A diaphragm pump has to hang under a chemical tank. The tank's floor there is flat, closed HDPE, 3 mm thick, and must stay unpierced.

The pump's upper face is a flat disc, 78 mm in diameter, with four 4.5 mm holes on a 66 mm circle for M4 screws from below. Its outlet, with the flow meter on it, must point straight aft between two valves; the holes then lie at 45° to the tank's length. Pump and flow meter weigh about 0.43 kg; a landing at three times weight makes that 13 N, and the pump shakes all the time it runs. The nearest other fitting under the floor is 80 mm from the pump's axis.

The pump will be replaced several times in the tank's life, so the screws must hold again and again. Chemicals drip on everything. One per tank, 100 tanks a year.

With the floor closed, the mount has to be welded on, so it is HDPE like the tank. It is a plain ring, turned from solid and spin-welded. The weld must stop with the holes at 45° to the tank's length, within 3°, or the flow meter swings toward a valve; a servo-driven spin welder does that.

The ring is 80 mm outside, 50 mm inside and 12 mm high. It backs the rim of the pump's disc, and its 3,060 mm² of weld face is far more than 13 N needs; vibration is the reason to be generous.

Threads cut in HDPE would soon strip, so four holes of 5 mm on the 66 mm circle take metal M4 inserts, 8 mm long. The holes are 9.5 mm deep. They end 2.5 mm short of the weld, so neither a screw nor a leak path reaches the tank's floor. The ring's width leaves 4.5 mm of plastic outside each hole and 5.5 mm inside.

The part in CadQuery (millimetres):

```python
"""Pump boss."""

import cadquery as cq

PUMP_BOSS_D, PUMP_BOSS_H, PUMP_PCD = 80, 12, 66
PUMP_BOSS_BORE = 50


def make_pump_boss():
    """A ring that is welded under the tank's closed floor."""
    return (
        cq.Workplane("XY")
        .circle(PUMP_BOSS_D / 2)
        .circle(PUMP_BOSS_BORE / 2)
        .extrude(-PUMP_BOSS_H)
        .faces("<Z")
        .workplane(origin=(0, 0, -PUMP_BOSS_H))
        .polarArray(PUMP_PCD / 2, 45, 360, 4)
        .hole(5, 9.5)
    )


result = make_pump_boss()
```
